This is one upright side of a robot's welded steel turret. All positions are from the shoulder axis. The turret's base plate lies 208 below. Front and rear walls, 154 apart inside and 20 thick, end 82 below. Outside, a barrel of Ø190 is joined on; the reducer that it centres passes through the side with a body of Ø140, and reacts up to 1,420 N m. The robot's arm swings 35 inside the barrel's end. A Ø25 cable conduit enters 171 below, and a small hatch on the outside, with two M4 screws 30 apart, covers a Ø16 hole 132 below. A spring post, with M6 clearance holes 146 above at ±6 and ±18, brings a pull of 560 N at 206 above. We need 100 a year.

I cut it from 20 mm S235 plate by laser, then drill and tap it. That leaves 15 mm to the swinging arm. The lower part is 154 wide and fits between the walls; above them it widens to 194 and rests on their ends, which locates it for welding. Taken alone, the 154 × 20 section sees 1,420 N m / 79,000 mm³ = 18 MPa.

The reducer's hole is 142. The barrel does the centring, so a laser-cut edge with 1 mm of room is good enough. The top is rounded at radius 97 about the axis.

A horn 50 wide rises to 156 and takes the spring post on four M6 threads. It flares toward the round top and meets it, 89 above the axis, in a blunt inner corner of about 147° that is not rounded. The spring's pull makes only 560 N × 117 mm / 20,300 mm³ = 3 MPa there, so the corner can stay. The hatch's M4 threads are blind.

CAD program (CadQuery, mm):

```python
"""Turret cheek. Its horn carries the spring post. y is up, and z runs outward from the inner face."""

import cadquery as cq

SHOULDER_Z = 1375
PEDESTAL_TOP = 1068
HOUSING_FLANGE = 26
WAIST_Z = PEDESTAL_TOP + HOUSING_FLANGE
WAIST_OUTPUT_H = 56
TURRET_PILOT = 3
TURRET_T = 20
TURRET_Z = WAIST_Z + WAIST_OUTPUT_H - TURRET_PILOT
TURRET_TOP = TURRET_Z + TURRET_T
CHEEK_R = 97
WALL_TOP = 1293
WALL_X = CHEEK_R - TURRET_T
CONDUIT_D = 25
CONDUIT_Z = 1204
HATCH_Z = 1243
HATCH_PITCH = 30
POST_W = 50
POST_SCREW_RISE, POST_SCREW_X = 146, (-18, -6, 6, 18)      # the near post is screwed to a horn of its cheek
REDUCER_BODY = 140
PITCH = {3: 0.5, 4: 0.7, 5: 0.8, 6: 1, 8: 1.25, 10: 1.5, 12: 1.75, 16: 2, 20: 2.5}


def core(size):
    return round(size - PITCH[size] + 0.01, 1)


POST_SCREWS = [(x, POST_SCREW_RISE) for x in POST_SCREW_X]
HATCH_SCREWS = [(s * HATCH_PITCH / 2, HATCH_Z - SHOULDER_Z) for s in (-1, 1)]

# The shoulder axis is the origin
foot, step = TURRET_TOP - SHOULDER_Z, WALL_TOP - SHOULDER_Z
cheek = (
    cq.Workplane("XY")
    .moveTo(-WALL_X, foot)
    .lineTo(WALL_X, foot)
    .lineTo(WALL_X, step)
    .lineTo(CHEEK_R, step)
    .lineTo(CHEEK_R, 0)
    .threePointArc((0, CHEEK_R), (-CHEEK_R, 0))
    .lineTo(-CHEEK_R, step)
    .lineTo(-WALL_X, step)
    .close()
    .extrude(TURRET_T)
)

half, top = POST_W / 2, POST_SCREW_RISE + 10
horn = (
    cq.Workplane("XY")
    .polyline([(-half - 20, 80), (half + 20, 80), (half, 110), (half, top), (-half, top), (-half, 110)])
    .close()
    .extrude(TURRET_T)
    .edges("|Z").filter(lambda e: abs(e.Center().y - 110) < 1).fillet(40)
    .edges("|Z and >Y").fillet(5)
)

# Blind tapped holes; the core hole runs two pitches further.
result = (
    cheek.union(horn)
    .faces(">Z").workplane(origin=(0, 0, 0))
    .pushPoints([(0, 0)]).hole(REDUCER_BODY + 2)
    .pushPoints([(0, CONDUIT_Z - SHOULDER_Z)]).hole(CONDUIT_D)
    .pushPoints([(0, HATCH_Z - SHOULDER_Z)]).hole(16)
    .pushPoints(HATCH_SCREWS).hole(4, 10)
    .pushPoints(HATCH_SCREWS).hole(core(4), 10 + 2 * PITCH[4])
    .pushPoints(POST_SCREWS).hole(6)
)
```
